An octocopter's hub is a box of two plates, and this is its lid. Dimensions are from the hub's centre, with y to the nose and arms at 22.5° + k × 45°.

- It lies on eight arm brackets, each 25 mm wide and reaching from radius 92.5 to 134.5. Each bracket has two upward spigots, 4.95 mm in diameter and 1.7 mm long, at radius 96 and 9 mm either side of the arm's line, threaded M3 for button head screws with a 6.9 mm collar, which bears on the plate round the spigot.
- It also lies on eight posts with M3 threads at (±70, ±70) and (±49.7, ±26.5).
- Under full thrust each arm pushes its spigot pair toward the centre with 250 N.
- Leads from the electronics below must come out upward, anywhere round the hub.
- Mass counts. Yearly need: 200. The shop has no extraction for conductive dust, and cost matters.

The load runs straight from each arm to the centre, where the opposite arm answers it. So the plate keeps eight spokes in line with the arms and loses the wedges between them. The wedges run from radius 33.6 to 77.5, save mass and let the leads out.

A spoke is 22.4 mm wide at its narrowest. Beside a post hole 21 mm remains, and 250 / (21 × 2) = 6 MPa. That is low enough for 2 mm phenolic laminate, which is cheap and makes no conductive dust. Two millimetres also clears the 1.7 mm spigots, so the screws clamp the plate.

Ears taper from 35 to 28 mm and reach radius 127, covering most of each bracket. Between them the rim is hollowed to radius 108.5. The spigot holes are 5 mm and the post holes 3.2 mm. The outline and all openings are routed from one side.

The model, in build123d:

```python
"""Top plate."""

from math import cos, radians, sin, tan
from build123d import *

ARMS = 8
ARM_STEP = 360 / ARMS
M3_CLEAR = 3.2
PLATE_T = 2
HUB_Z = 435  # underside of the bottom plate: folded arms hang clear of the floor
HUB_GAP = 22
FLANK_R = 108.5  # middle of a hollow flank
EAR_ROOT_R, EAR_ROOT_W = 113.5, 35
EAR_TIP_R, EAR_TIP_W, EAR_CORNER = 127, 28, 2
ROUTED_CORNER = 1.6  # inside corners of the plates
WEDGE_TIP_R, WEDGE_END_R, WEDGE_W = 32, 77.5, 26
WEDGE_BELLY = (52, 9)
TOP_CENTRE_D = 8
SPARE_D = 3
RIM_HOLES = [(95, 0), (-95, 0), (0, -99), (-7.5, 99)]  # through both plates, free for the buyer's fittings
POST_R = 99
PIVOT_R = 114
BRACKET_TOP = 28
BRACKET_FOOT = BRACKET_TOP - HUB_GAP
BACK_SCREWS = [(-18, y) for y in (-9, 9)]
PILOT_D = 5
PIVOT_Z = HUB_Z + PLATE_T - BRACKET_FOOT
SKID_X = 190
STRUT_Y = 26.5
LEAN = 16
PAD_D = 24
SKID_Z = PAD_D / 2
STRUT_TOP_X = SKID_X - (HUB_Z - SKID_Z) * tan(radians(LEAN))
LEG_POST_X = -19
ARM_ANGLES = [ARM_STEP / 2 + ARM_STEP * k for k in range(ARMS)]
SIDES = [Rot(0, 0, 0), Rot(0, 0, 180)]
PIVOTS = [Rot(0, 0, a) * Pos(PIVOT_R, 0, PIVOT_Z) for a in ARM_ANGLES]
LEG_TOPS = [s * Pos(STRUT_TOP_X, y, HUB_Z) for s in SIDES for y in (-STRUT_Y, STRUT_Y)]


def plan(places, points):
    """The x and y in the frame of the same points on several pieces."""
    return [tuple((place * Pos(*point)).position)[:2] for place in places for point in points]


BACK_HOLES = plan(PIVOTS, BACK_SCREWS)
RIM_POSTS = plan([Rot(0, 0, 45 + 90 * k) for k in range(4)], [(POST_R, 0)])
LEG_POSTS = plan(LEG_TOPS, [(LEG_POST_X, 0)])
POSTS = RIM_POSTS + LEG_POSTS


def turned(point, angle):
    x, y, a = *point, radians(angle)
    return x * cos(a) - y * sin(a), x * sin(a) + y * cos(a)


def corners(sketch, *points):
    """The sketch's vertex nearest to each point."""
    return [sketch.vertices().sort_by_distance((*p, 0))[0] for p in points]


def hub_outline():
    """Eight tapered ears with a hollow flank between each two."""
    ear = [(EAR_ROOT_R, -EAR_ROOT_W / 2), (EAR_TIP_R, -EAR_TIP_W / 2), (EAR_TIP_R, EAR_TIP_W / 2), (EAR_ROOT_R, EAR_ROOT_W / 2)]
    with BuildSketch() as outline:
        with BuildLine():
            for a in ARM_ANGLES:
                Polyline([turned(p, a) for p in ear])
                ThreePointArc(turned(ear[3], a), turned((FLANK_R, 0), a + ARM_STEP / 2), turned(ear[0], a + ARM_STEP))
        make_face()
        fillet(corners(outline, *[turned(p, a) for a in ARM_ANGLES for p in ear[1:3]]), EAR_CORNER)
        fillet(corners(outline, *[turned(p, a) for a in ARM_ANGLES for p in ear[::3]]), ROUTED_CORNER)
    return outline.sketch


def wedge_outline():
    x, y = (WEDGE_END_R**2 - WEDGE_W**2 / 4) ** 0.5, WEDGE_W / 2
    with BuildSketch() as wedge:
        with BuildLine():
            ThreePointArc((WEDGE_TIP_R, 0), WEDGE_BELLY, (x, y))
            mirror(about=Plane.XZ)
            ThreePointArc((x, y), (WEDGE_END_R, 0), (x, -y))
        make_face()
        fillet(wedge.vertices(), ROUTED_CORNER)
    return wedge.sketch


outline, wedge = hub_outline(), wedge_outline()
with BuildPart() as plate:
    with BuildSketch():
        add(outline)
        with PolarLocations(0, ARMS):
            add(wedge, mode=Mode.SUBTRACT)
    extrude(amount=PLATE_T)
    Hole(TOP_CENTRE_D / 2)
    with Locations(*RIM_HOLES):
        Hole(SPARE_D / 2)
    with Locations(*POSTS):
        Hole(M3_CLEAR / 2)
    with Locations(*BACK_HOLES):
        Hole(PILOT_D / 2)

result = plate.part
```
